Splashes and the washing hose must be kept off a gearbox and the back of a start button on a site robot. The cover for them hangs behind an upright plate, 38 mm wide and 86 mm high. Measure from the plate's rear face, at its middle, and from the foot of its 86 mm.
- M3 screws come through the plate at x ±13, heights 30 and 73.
- The button's nut, 14 mm across flats and 3 mm thick, sits on the rear face at height 59.
- An angled plug on the button sends an arm 9 mm thick to the left, 23 mm behind the face.
- The gearbox's top is at height 41.4. Cable plugs rise from it, from 53 mm behind the face on. The gearbox runs from 7 to 65 mm behind the face, and from x -22.5, on the left, to 10.5. The plate that carries it, from there to x 18.5, stands 1 mm higher. The gearbox itself is sealed to IP65.
- The cover must go on and come off from above with the button and its plug in place.
- It carries no load but a knock or a hand. Ten a year.

Everything under the hood is fitted first, so the hood has to drop over it. A notch 19 mm wide runs up from below through its 4.5 mm mounting wall and passes the button's nut. A second, 11 mm wide, is cut into the left side for the plug's arm.

From the mounting wall a sloping roof reaches 49 mm back and stops short of the cable plugs. Its sides are 2 mm thick and end at height 44.5, about 3 mm above the gearbox. Below and at the far end it stays open, so water runs off and doesn't collect. But the hood doesn't keep the hose off the whole gearbox: its left side, its last 16 mm and a strip 3.5 mm wide on the left of its top stay bare. There the gearbox relies on its own IP65 seals, which withstand a hose's jet but not a pressure washer, so none may be used on it. Nor is the button's back quite shut in: below the plug's arm the side notch leaves a gap 11 mm wide and 10 mm high, where a jet from the left can enter. The button is sealed to IP67, which keeps out splashes but doesn't vouch for a jet. So the washing instructions must have all these places wiped, not hosed.

A larger hood would leave less to wipe, but none that goes on from above can keep the hose off the whole gearbox. The gearbox's 8 mm shaft leaves it on the left at height 21.4, so a side wall there would need a slot at least as wide from the shaft down, right at the shaft's seal. This need therefore stays unmet, and the lead engineer must choose: accept the bare places with the wiping, or add a second guard, split to close round the shaft.

The roof, side walls and notches all open downward, so a plain two-part mould could form them, and only the four insert holes would need slides or a drill. But no mould pays for itself at ten a year. Sintered PA12 makes them in one piece without a tool, and it is dyed black. Four melted-in M3 inserts take the screws, since threads in nylon would wear.

CAD program (FreeCAD, mm):

```python
"""Head hood. Splash hood over the front gearbox and the start button's back; x across from the plate's middle, y back from its rear face, z up from the foot of its 86 mm."""

import FreeCAD as App
import Part
from FreeCAD import Vector

INSERT_D = 4
HEAD_W = 38
HEAD_H = 86
HEAD_T = 6
HEAD_SCREWS = [(u, v) for u in (-13, 13) for v in (30, 73)]
BUTTON_HIGH = 59
HOOD_SKIRT, HOOD_L, HOOD_WALL, HOOD_LOW, HOOD_EAVE, HOOD_TAIL = 4.5, 49, 2, 22, 44.5, 55
HOOD_NOTCHES = (19, 11)  # open below, for the start button's nut and for its plug's arm
START_SOCKET = 14
M8_BEND = 15


def prism(points, half):
    """A side profile of (y, z) points, extruded half each way along x."""
    corners = [Vector(-half, y, z) for y, z in points]
    return Part.Face(Part.makePolygon(corners + corners[:1])).extrude(Vector(2 * half, 0, 0))


def notch(width, centre, across, way):
    """A round-topped notch from z = 0 up, its arc about centre, extruded along way."""
    r = width / 2
    left, right = centre - across * r, centre + across * r
    left_foot, right_foot = Vector(left.x, left.y, 0), Vector(right.x, right.y, 0)
    outline = Part.Wire([
        Part.LineSegment(left_foot, right_foot).toShape(),
        Part.LineSegment(right_foot, right).toShape(),
        Part.Arc(right, centre + Vector(0, 0, r), left).toShape(),
        Part.LineSegment(left, left_foot).toShape(),
    ])
    return Part.Face(outline).extrude(way)


top = HEAD_H - 1
hood = prism([(0, HOOD_LOW), (HOOD_SKIRT, HOOD_LOW), (HOOD_SKIRT, HOOD_EAVE), (HOOD_L, HOOD_EAVE), (HOOD_L, HOOD_TAIL), (HOOD_SKIRT, top), (0, top)], HEAD_W / 2)
hood = hood.cut(prism([(HOOD_SKIRT, HOOD_EAVE), (HOOD_L, HOOD_EAVE), (HOOD_L, HOOD_TAIL - 2.5), (HOOD_SKIRT, top - 2.5)], HEAD_W / 2 - HOOD_WALL))
hood = hood.cut(notch(HOOD_NOTCHES[0], Vector(0, 0, BUTTON_HIGH), Vector(1, 0, 0), Vector(0, HOOD_SKIRT, 0)))
hood = hood.cut(notch(HOOD_NOTCHES[1], Vector(0, START_SOCKET + M8_BEND - HEAD_T, BUTTON_HIGH), Vector(0, 1, 0), Vector(-HEAD_W / 2, 0, 0)))
for u, v in HEAD_SCREWS:
    hood = hood.cut(Part.makeCylinder(INSERT_D / 2, HOOD_SKIRT, Vector(u, 0, v), Vector(0, 1, 0)))

result = hood.removeSplitter()
Part.show(result)
```
